- The removable lid at the back of a servo motor. It closes the encoder space, where the 340 V motor leads also run, and is opened for service.
- Datum: shaft axis and the joint face.
- Housing end: 57.5 wide, lower corners of radius 3, opening 50.5 across. A boss for each screw fills the opening's corners, to 7.5 in from the lid's sides.
- A soft gasket, 0.5 thick, lies between and must be pressed to 0.4 all round.
- Four M3 button-head screws on a 50.4 square clamp lid and housing to the motor; heads are 5.7 across.
- Hands touch the outer edge. Dust and drips fall on it.
- Length left behind the joint face: 5.2, for gasket, lid and screw heads.
- 3,000 a year.

With screws only at the corners, the lid itself must press the gasket along 50 mm of free edge. That asks for stiffness, so it is a flat plate 3 mm thick; at half the thickness it would bend eight times as far.

Aluminium 5052 sheet is laser-cut to a 57.5 mm square with 3 mm corners and four 3.4 mm holes. No die has to be paid for at 3,000 a year. The outer edge is then milled to a 1 mm radius, which is kind to hands and lets the powder coat cover the edge evenly.

The joint side stays plain and flat for the gasket. The heads sit on the surface: gasket, lid and heads take 0.4 + 3 + 1.65 = 5.05 mm of the 5.2 mm there is. Countersinks would save 1.65 mm of length that nobody needs, and would cost another operation.

With four plain holes the lid would have no sure path to earth: gasket and powder coat part it from the housing and the screw heads, and a chafed motor lead could put 340 V on metal that hands touch. So one hole has a spot face 8 mm across and 0.4 mm deep, cut bare after coating and deburred, for a toothed washer under the head. At that width it runs out through the rounded edge; one just wide enough for the washer would leave a thin, sharp lip where hands touch. That screw goes into the motor's earthed rear bell without thread-locker; the washer's teeth lock it. The washer is 0.4 mm thick and fills the spot face, so this head stands no higher than the others.

The part in FreeCAD (millimetres):

```python
"""Rear cover."""

import FreeCAD as App
import Part
from FreeCAD import Vector

FRAME = 57.5
HALF = FRAME / 2
CORNER_R = 3
COVER_T, COVER_EDGE_R = 3, 1
M3_CLEAR = 3.4
COVER_PITCH = 50.4
EARTH_SEAT_D, TOOTHED_T = 8, 0.4  # a spot face under one head, as deep as its toothed washer

COVER_HOLES = [(x * COVER_PITCH / 2, y * COVER_PITCH / 2) for x, y in ((1, 1), (-1, 1), (-1, -1), (1, -1))]

cover = Part.makeBox(FRAME, FRAME, COVER_T, Vector(-HALF, -HALF, 0))
upright_edges = [e for e in cover.Edges if abs(e.CenterOfMass.z - COVER_T / 2) < 0.01]
cover = cover.makeFillet(CORNER_R, upright_edges)
top_edges = [e for e in cover.Edges if abs(e.CenterOfMass.z - COVER_T) < 0.01]
cover = cover.makeFillet(COVER_EDGE_R, top_edges)

for x, y in COVER_HOLES:
    cover = cover.cut(Part.makeCylinder(M3_CLEAR / 2, COVER_T + 2, Vector(x, y, -1)))

# cut bare after coating, to earth the lid; it runs out through the rounded edge
earth_seat = Part.makeCylinder(EARTH_SEAT_D / 2, 2 * TOOTHED_T, Vector(*COVER_HOLES[0], COVER_T - TOOTHED_T))
cover = cover.cut(earth_seat)

result = cover
Part.show(result)
```
